A lacquered chest stands on a low frame, and this is its front and rear member: two a chest, 400 a year.

The frame measures 365 wide by 305 deep outside and lifts the case 30 mm. The case above is 361 by 301 over its covering, centred on the frame. At each corner the rail meets a side member at a right angle; the side members will be cut from your section and jointed to match. The front rail is glued under the case along its length. Over the rear one the case slides by up to 4 mm as it swells.

Chest, contents and a load on top come to 250 N, nearly all of it on the front rail when the drawers are out. The outside gets knocked and wiped, and the corners must stay closed through dry winters and damp summers.

The load is small for any wooden strip, so the corners decide the section. Cedar 30 × 30, with the grain lengthwise, gives a mitre face 42 mm long, with room for two 6 mm dowels one above the other.

The dowel holes run square to the mitre, 13.5 deep. They start 18 mm in from the outer face, not at the middle of the mitre. That leaves 6.3 mm of wood between hole and outer face; from the middle it would be 3.3.

The outer face is bevelled over its top 4 mm and ends 2 mm in, exactly where the case's covering begins, so no ledge collects dust. The lower outer edge is eased by 1 mm and the frame's corners are rounded at 3 mm against knocks. All of it is sawn from one strip section.

The part in CadQuery (millimetres):

```python
"""Plinth rail. Stands along x with its outer face on y = 0."""

import cadquery as cq

WIDTH = 365
EASE = 1
PLINTH_H, PLINTH_OUT, PLINTH_BEVEL, PLINTH_R = 30, 2.5, 4, 3
PLINTH_W = 30
CLOTH = 0.5
HOLE_SPARE = 1
DOWEL_D, DOWEL_L, DOWEL_IN, DOWEL_Z = 6, 25, 18, (9, 21)


def mitre_holes(length):
    return [([(s * (length / 2 - DOWEL_IN), DOWEL_IN, z) for z in DOWEL_Z], (-s, -1, 0), DOWEL_D, DOWEL_L / 2) for s in (-1, 1)]


def blind_holes(rows):
    """The drilled-out wood of these rows of holes."""
    holes = cq.Workplane()
    for mouths, along, diameter, depth in rows:
        for at in mouths:
            holes.add(cq.Workplane(cq.Plane(origin=at, normal=along)).circle(diameter / 2).extrude(depth + HOLE_SPARE))
    return holes


PLINTH_SECTION = [(EASE, 0), (PLINTH_W, 0), (PLINTH_W, PLINTH_H), (PLINTH_OUT - CLOTH, PLINTH_H), (0, PLINTH_H - PLINTH_BEVEL), (0, EASE)]
length = WIDTH

# mitres, and the rounded corners of the frame
mitres = cq.Workplane("XY").polyline([(-length / 2, 0), (length / 2, 0), (0, length / 2)]).close().extrude(PLINTH_H)
frame = cq.Workplane("XY").box(length, length, PLINTH_H, centered=(True, False, False)).edges("|Z").fillet(PLINTH_R)

rail = (
    cq.Workplane("YZ")
    .polyline(PLINTH_SECTION)
    .close()
    .extrude(length / 2, both=True)
    .intersect(mitres)
    .intersect(frame)
    .cut(blind_holes(mitre_holes(length)))
)

result = rail
```
